Please design the pawl of a latch that holds a spring-loaded drum. Datum is the drum's axle. The pawl swings on a fixed 12 mm pin, 100 mm below it, in the plane of a 3.42 mm thick ratchet. The teeth have tips at 82 mm radius and roots at 77.5 mm, 6 degrees apart; between the toothed sectors are gaps with a floor at 62 to 63.2 mm.

When the drum turns one way, the pawl clicks over the teeth and must prop against one when the drum backs up. It must never flip through under the teeth. In a gap it has to swing back to point at the axle, free of the floor, so that it can tilt the other way and trail. An extension spring of 0.7 mm wire centres it. The spring's lower hook bears 163.2 mm below the axle, and it should be stretched to 44.5 mm inside the hooks. The latched load is 115 N along the pawl. 20,000 a year, no regular oiling.

Length decides whether this latch works. The nose reaches 31.5 mm from the pivot. Under a tooth root there is only 22.5 mm, so the pawl can't pass its dead centre and the load keeps it seated. In a gap the tip still clears the floor by 5 mm or more, and the spring can centre it.

The nose is a slim 20 degree wedge that reaches down between the teeth, with a 1.5 mm tip radius. At 115 N on a flat flank, the contact stress is about 0.418 x √(115 x 206,000 / (3.42 x 1.5)) = 900 MPa. Mild steel would dent, so the pawl is blanked from 16MnCr5 and case hardened, then zinc plated. It is as thick as the ratchet.

The shape is symmetrical, because it tilts both ways. A 12.3 mm hole runs freely on the pin. The tail has a 3.5 mm eye, 17 mm below the pivot, which puts the spring at its 44.5 mm.

The part in CadQuery (millimetres):

```python
"""Pawl. The origin is its pivot, 100 mm below the drum's axle, and +Y points at the axle."""

from math import radians, sin, tan
import cadquery as cq

LATCH_T = 3.42
PAWL_NOSE = 30
PAWL_NOSE_R = 1.5
PAWL_NOSE_ANGLE = 10
PAWL_NECK = 18
PAWL_HUB_R, PAWL_TAIL, PAWL_TAIL_R, PAWL_TAIL_ANGLE, PAWL_HOLE, PAWL_EYE = 11, 17, 5.5, 20, 12.3, 3.5


def plate(corners):
    """A plate through corners (x, y, radius)."""
    body = cq.Workplane("XY").polyline([c[:2] for c in corners]).close().extrude(LATCH_T)
    for x, y, r in corners:
        body = body.edges("|Z").edges(cq.selectors.NearestToPointSelector((x, y, LATCH_T / 2))).fillet(r)
    return body


def pawl_outline():
    """A slim nose that reaches down between the teeth, a hub, and a tail for the spring."""
    a, b = radians(PAWL_NOSE_ANGLE), radians(PAWL_TAIL_ANGLE)
    nose, tail = PAWL_NOSE + PAWL_NOSE_R / sin(a), PAWL_TAIL + PAWL_TAIL_R / sin(b)
    side = [(tail * tan(b), 0, PAWL_HUB_R), ((nose - PAWL_NECK) * tan(a), PAWL_NECK, 8)]
    return [(0, -tail, PAWL_TAIL_R), *side, (0, nose, PAWL_NOSE_R), *[(-x, y, r) for x, y, r in side[::-1]]]


result = (
    plate(pawl_outline())
    .faces(">Z")
    .workplane(origin=(0, 0, 0))
    .hole(PAWL_HOLE)
    .pushPoints([(0, -PAWL_TAIL)])
    .hole(PAWL_EYE)
)
```
